- Each carries one guide wheel's trailing arm at the nose of a transplanter, and turns with a shaft across the machine.
- Datum: the shaft's axis, measured outward from the machine's middle.
- Shaft: 35 mm outside diameter, ends at 300 mm, with a 9 mm cross hole at 225 mm for an M8 bolt.
- The shaft's bearing bush ends at 152.5 mm. The pair of bars must keep the shaft from wandering sideways.
- Trailing arm: a 40 x 30 mm tube end, 30 mm across the machine, centred at 440 mm. It butts on the piece 20 mm behind the axis.
- On one side a 10 mm lever plate sits at 257 to 267 mm and must not turn on the piece.
- Load: about 200 N on the wheels, perhaps all on one, 307 mm behind the axis.
- 400 a year; mud and hose water.

A 40 mm square tube with a 2 mm wall does all the jobs. Its inside is 36 mm, so it slides over the 35 mm shaft. Its flat side is 20 mm from the axis, just where the trailing arm ends, and a lever plate with a square window cannot turn on it.

It is sawn from S235 tube, 309 mm long, from 153 to 462 mm. The inner end stands 0.5 mm off the bush, so the two bars locate the shaft. The outer end runs 7 mm past the trailing arm, which leaves room for the weld.

The load is light. 200 N x 307 mm = 61 N m, which gives 61,000 / (2 x 38² x 2) = 11 MPa of shear.

One 9 mm cross hole at 225 mm takes the bolt through the shaft. It lies 147 - 75 = 72 mm from the inner end, about the middle of the overlap.

The model, in CadQuery:

```python
"""Outrigger bar."""

import cadquery as cq

TRAIL_Y = 440


def box_bar(w, h, r, z0, z1):
    return (
        cq.Workplane("XY", origin=(0, 0, z0))
        .rect(w, h)
        .extrude(z1 - z0)
        .edges("|Z")
        .fillet(r)
    )


def box_tube(w, h, wall, z0, z1):
    bore = box_bar(w - 2 * wall, h - 2 * wall, 0.5 * wall, z0, z1)
    return box_bar(w, h, 1.5 * wall, z0, z1).cut(bore)


ROCK_BOLT_Y = 225

cross_hole = (
    cq.Workplane("XZ", origin=(0, 0, ROCK_BOLT_Y))
    .circle(9 / 2)
    .extrude(100, both=True)
)

result = box_tube(40, 40, 2, 153, TRAIL_Y + 22).cut(cross_hole)
```
